A drum pad's woven head needs a stiff border that holds the cloth's edge in potting resin and takes the hoop's pressure, 1,200 N in all. It must slide down outside a shell of 251 mm, with the standard 254 mm inside diameter, and fit within a hoop skirt of 266.6 mm; the cloth's hem, 0.5 mm thick at a radius of 129 mm, enters it from above by 3.5 mm. The hoop's flat shoulder bears on it between radii 130.6 and 132.1 mm, fixed lugs stand 13 mm below that shoulder, and 7 mm of downward travel must remain; 40,000 a year, used indoors.

Resin and hem need a trough, and the hoop needs a rim to press on. A U-channel open at the top gives both in one section, which can be coiled from straight aluminium 6063 and closed with a butt joint.

The channel is 5.2 mm wide and 5 mm high. That makes it 264.4 mm outside, 1.1 mm clear of the skirt all round, and leaves 8 mm of travel above the lugs. The floor is 1 mm thick, which leaves 4 mm of depth for the 3.5 mm hem.

The walls grow from 1 mm at the floor to 1.25 mm at the mouth. The narrower mouth locks the hardened resin in, so the mesh's pull doesn't rest on adhesion alone. The hoop's shoulder lands on the outer wall: 1,200 N round that circle is under 2 MPa.

The part in CadQuery (millimetres):

```python
"""Head ring."""

import cadquery as cq

HEAD_RING_R, HEAD_RING_W, HEAD_RING_H, HEAD_RING_WALL, HEAD_RING_KEY = 127, 5.2, 5, 1, 0.25  # 254 mm inside


def turned(*corners):
    """The solid of a half section (r, z) about z."""
    return cq.Workplane("XZ").polyline(corners).close().revolve(360, (0, 0, 0), (0, 1, 0))


def head_ring_section():
    """A channel, about the middle of its box; its mouth narrows, to key the resin."""
    w, h, t = HEAD_RING_W / 2, HEAD_RING_H / 2, HEAD_RING_WALL
    mouth = w - t - HEAD_RING_KEY
    return [(-w, -h), (w, -h), (w, h), (mouth, h), (w - t, t - h), (t - w, t - h), (-mouth, h), (-w, h)]


ring = turned(*[(HEAD_RING_R + HEAD_RING_W / 2 + r, z) for r, z in head_ring_section()])

result = ring
```
